- Base plate of a 70 kg indoor robot. Datum: centre of its underside, y to the rear, mm.
- Castors, M10 stems 15 long: (±124,±168). They may carry all 687 N.
- Two battery packs, 244.4 × 122.4, centred at y ±84, leave downward. Tray screws M5: x ±134, y ±54 and ±114. A hand reaches up in front of them.
- Sprung wheels, 165 × 46, at (±191,−10). Their arms, 32 wide at x ±148, have clamps 52 long that pass plate level. Motor cables, 7 thick, run inward from the arms at y −10, level with the plate's top.
- Pillars above, M6 screws from below: (±148,−58), (±148,38), (±148,112).
- Arm pivots, M6: x ±99.75, y −172 and −202. Dowels 5: (109.75,−172), (−109.75,−202).
- Scanner M5 (±57,−225); sensors M12×1 (±80,±218); jack pads M8 (±186,±122); tub M4, six on radius 251, the first on the x axis.
- Charging nuts: x ±36, beyond y 246.
- Room: radius 262. Mopped floors. 200 a year.

Almost every neighbour screws into this plate, so I want thick steel that holds threads. At 12.7 mm the M10 castor stems engage over the full thickness, and the plate puts about 10 kg at the lowest level. It is laser-cut from S235, then drilled, reamed and tapped in a jig.

The battery opening is 246 × 298, with a 180 wide extension to y −192 for the hand. The wheel openings leave 3 to 4 mm beside each tyre and run into the battery opening where the arms pass. At the axle only two rims about 40 mm wide remain, and a tub screw in the middle of each leaves 36 mm. With all 687 N in the middle of the 336 mm between castors, they see 57.7 N m, or 57,700 / (72 × 12.7² / 6) = 30 MPa, which is low for this steel.

A notch at the rear clears the charging nuts. The radius of 258 leaves 4 mm to the tub. Powder coat resists mop water, with threads and dowel holes plugged.

CAD program (CadQuery, mm):

```python
"""Chassis plate."""

import math
import cadquery as cq

CLEAR = {3: 3.4, 4: 4.5, 5: 5.5, 6: 6.6, 8: 9}  # clearance holes, ISO 273 medium
CASTOR_X, CASTOR_Y = 124, 168
CASTOR_STEM = 10
WHEEL_D = 165
WHEEL_W = 46
WHEEL_X = 191
AXLE_Y = -10  # under the centre of mass
SWING_L = 177
ROD_X = 148
ROD_Y = 48
BUSH_FLANGE = (22, 1)
SWING_PLAY = 0.5
BLOCK_SCREW = (-31, 15)
DOWEL_D = 5
DOWEL_AT = (-21, 15)
CARRIER_T = 32
LUG_L = 52
SPACER_X = 148
SPACER_Y = 112
JACK_AT = (186, 122)
CHASSIS_R = 258
CHASSIS_T = 12.7
DROP_X = 80
DROP_Y = 218
DROP_D = 12
PACK_Y = 84
BAY, BAY_REACH = (246, 298), (180, 192)  # the opening in the chassis; width and end of its part in front, for a hand at the scanner
TRAY_SCREWS = (268, 60)
TUB_SCREW_R = 251
CONTACT_L = 97
SCANNER_Y = -225
STAND_SCREW_X = 57


def both(x, *rest):
    return [(-x, *rest), (x, *rest)]


def four(x, y):
    return [(-x, -y), (x, -y), (-x, y), (x, y)]


def half(size):
    return size[0] / 2, size[1] / 2


def polar(radius, angle):
    return radius * math.cos(math.radians(angle)), radius * math.sin(math.radians(angle))


def symmetric(corners):
    """The right half of an outline, followed by its mirror image."""
    return [*corners, *((-x, y) for x, y in reversed(corners))]


def on_blocks(points):
    """Points of a swing block, on the robot's left (+x), then its right."""
    block_x = ROD_X - CARRIER_T / 2 - BUSH_FLANGE[1] - SWING_PLAY / 2
    return [(way * (block_x + x), AXLE_Y - SWING_L + way * y) for way in (1, -1) for x, y in points]


RODS = [(way * ROD_X, AXLE_Y + y) for way in (1, -1) for y in (-ROD_Y, ROD_Y)]
PILLARS = RODS + both(SPACER_X, SPACER_Y)
BLOCK_HOLES = [(BLOCK_SCREW[0], way * BLOCK_SCREW[1]) for way in (-1, 1)]
BLOCK_SCREWS, DOWELS = on_blocks(BLOCK_HOLES), on_blocks([DOWEL_AT])
TRAY_HOLES = [(x, way * PACK_Y + y) for way in (1, -1) for x, y in four(*half(TRAY_SCREWS))]
TUB_SCREWS = [polar(TUB_SCREW_R, 60 * k) for k in range(6)]

# the packs come out through it
(x, y), (width, end) = half(BAY), BAY_REACH
bay = (
    cq.Workplane("XY")
    .polyline(symmetric([(width / 2, -end), (width / 2, -y), (x, -y), (x, y)]))
    .close()
    .extrude(CHASSIS_T)
    .edges("|Z and (not <Y)")
    .fillet(4)
    .edges("|Z and <Y")
    .fillet(12)
)

# one opening for each wheel, its carrier's lug and its cable
near, wheel, far = ROD_X - CARRIER_T / 2 - 3, WHEEL_X - WHEEL_W / 2 - 3, WHEEL_X + WHEEL_W / 2 + 4
reach, lug = WHEEL_D / 2 + 8, LUG_L / 2 + 7
corners = [(near - 20, lug), (wheel, lug), (wheel, reach), (far, reach)]
wheel_opening = (
    cq.Workplane("XY")
    .polyline([(x, AXLE_Y - y) for x, y in corners] + [(x, AXLE_Y + y) for x, y in corners[::-1]])
    .close()
    .extrude(CHASSIS_T)
    .edges("|Z")
    .fillet(4)
)

# clears the lower contact's nuts
contact_notch = (
    cq.Workplane("XY")
    .center(0, CHASSIS_R)
    .rect(CONTACT_L + 10, 28)
    .extrude(CHASSIS_T)
    .edges("|Z")
    .fillet(5)
)

plate = (
    cq.Workplane("XY")
    .circle(CHASSIS_R)
    .extrude(CHASSIS_T)
    .cut(bay)
    .cut(wheel_opening)
    .cut(wheel_opening.mirror("YZ"))
    .cut(contact_notch)
)

for d, points in ((CASTOR_STEM, four(CASTOR_X, CASTOR_Y)), (CLEAR[6], PILLARS), (6, BLOCK_SCREWS), (4, TUB_SCREWS), (DROP_D, four(DROP_X, DROP_Y)),
                  (5, TRAY_HOLES + both(STAND_SCREW_X, SCANNER_Y)), (DOWEL_D - 0.02, DOWELS), (8, four(*JACK_AT))):
    plate = plate.cut(cq.Workplane("XY").pushPoints(points).circle(d / 2).extrude(CHASSIS_T))

result = plate
```
